An inflatable float is made as two open-ended sections, which meet end to end. Something inside must join them and keep the air in.

- Both ends: coated polyester cloth, 248 mm inside diameter, with four lengthwise laps that step 1 mm inward.
- The ends butt; a thin tape outside only covers the gap.
- Pull along the float: up to 3.75 N/mm of girth, at 0.3 bar with the float bent until one side is about to go slack.
- After the second section is on, no hand or tool reaches the inside. The empty float can still be laid flat and pressed from outside.
- It must roll up with the float.
- Two in each boat, 100 a year.

The joint is blind once the float closes, so it has to work with glue and outside pressure alone. A soft ring does that. Half of it is glued into the first section while that is open; the second section is then pushed over the other half. With the empty float flat on the bench, one wall backs the other while the seam is pressed.

The ring is 60 mm wide, so each section has 30 mm of bond. At 3.75 N/mm that is 0.125 MPa in shear.

I use the floats' own PVC-coated polyester, 1 mm thick. It stretches and rolls like the skin, and takes the same adhesive. The ring follows the four inward laps, since a plain circle would leave air paths beside them.

It is cut as a straight band and wrapped round a form. Its ends meet edge to edge under a tape welded on the inside, clear of the four laps, and glue fills the hairline between them. A lap here would put a 1 mm step in the glued face, and air would creep out beside it. The tape is not drawn.

CAD program (build123d, mm):

```python
"""Closing strip."""

import math
from functools import cache
from build123d import *

FLOAT_R = 125
SKIN = 1
CONE_ROWS = [(0, FLOAT_R, 0), (25, 124, 1), (60, 119.5, 5), (120, 108, 16), (230, 83, 36), (310, 61, 51), (375, 40, 62)]
CONE_END, SHOULDER_R, TIP_RISE = CONE_ROWS[-1]
TIP_R = 28
SEAM_ANGLE = 42  # angles on the float count from its top, outboard
LAP, TIP_LAP, SKIVE = 25, 9, 2  # a lap's width on the barrel and at the tip, and the bevel of the cloth's edge
CLOSING_W = 60  # the ring's width along the float, half of it in each section


def sin(angle):
    return math.sin(math.radians(angle))


def cos(angle):
    return math.cos(math.radians(angle))


def on_ring(row, angle, out):
    """A point of the section at that row, so far outside the skin."""
    _, radius, rise = row
    return ((radius + out) * sin(angle), rise + (radius + out) * cos(angle))


def lap_lines(row):
    """The upper port lap, from the seam that shows toward the top, as (angle, out): its outside, its weld and its inside.
    It lies inside on the barrel, the float's straight part, where this ring sits; toward the float's tapered tips it comes out."""
    radius = row[1]
    width = TIP_LAP + (LAP - TIP_LAP) * (radius - TIP_R) / (FLOAT_R - TIP_R)
    lift = SKIN * min((FLOAT_R - radius) / (FLOAT_R - SHOULDER_R), 1)
    end = SKIVE + width
    edge = end + SKIVE + 1.5 * lift
    outside = ((SKIVE + SKIN, lift), (end, lift), (edge, 0))
    weld = ((0, 0), (SKIVE, lift - SKIN), (end, lift - SKIN), (edge, -SKIN))
    inside = ((0, -SKIN), (SKIVE, lift - 2 * SKIN), (end, lift - 2 * SKIN), (edge, -SKIN))
    return [[(SEAM_ANGLE - math.degrees(run / radius), out) for run, out in line] for line in (outside, weld, inside)]


def cloth_section(row, corners):
    """The face through corners (angle, out), with arcs between those at one depth."""
    with BuildSketch() as section:
        with BuildLine():
            for (a, u), (b, v) in zip(corners, corners[1:] + corners[:1]):
                start, end = on_ring(row, a, u), on_ring(row, b, v)
                if u == v and math.dist(start, end) > 2 * SKIVE:
                    ThreePointArc(start, on_ring(row, (a + b) / 2, u), end)
                elif math.dist(start, end) > 1e-6:
                    Line(start, end)
        make_face()
    return Plane.YZ.offset(row[0]) * section.sketch


def both_laps(line, middle):
    """A lap's line, and its mirror image about that angle."""
    return [*line, *((2 * middle - angle, out) for angle, out in line[::-1])]


def side_faces(row):
    _, weld, inside = lap_lines(row)
    return both_laps(weld[::-1], 90), both_laps(inside[::-1], 90)


def inside_barrel(profile, shrink):
    """The solid of a profile (x, radius), pressed into the barrel with its four laps."""
    port_half = [(angle, out - shrink) for angle, out in side_faces(CONE_ROWS[0])[1]]
    with BuildPart() as body:
        revolve(profile, Axis.X)
        extrude(cloth_section(CONE_ROWS[0], [*both_laps(port_half, 180), (360 + port_half[0][0], port_half[0][1])]), amount=2 * FLOAT_R, both=True, mode=Mode.INTERSECT)
    return body.part


def closing_body(shrink=0.0, skirt=0.0):
    with BuildSketch() as profile:
        Rectangle(CLOSING_W + 2 * skirt, FLOAT_R, align=(Align.CENTER, Align.MIN))
    return inside_barrel(profile.sketch, shrink)


@cache
def make_closing_strip():
    """Half of it is glued into each section. The last half is pressed with the empty float laid flat on the bench, one wall backing the other."""
    with BuildPart() as strip:
        add(closing_body())
        add(closing_body(SKIN, 1), mode=Mode.SUBTRACT)
    return strip.part


result = make_closing_strip()
```
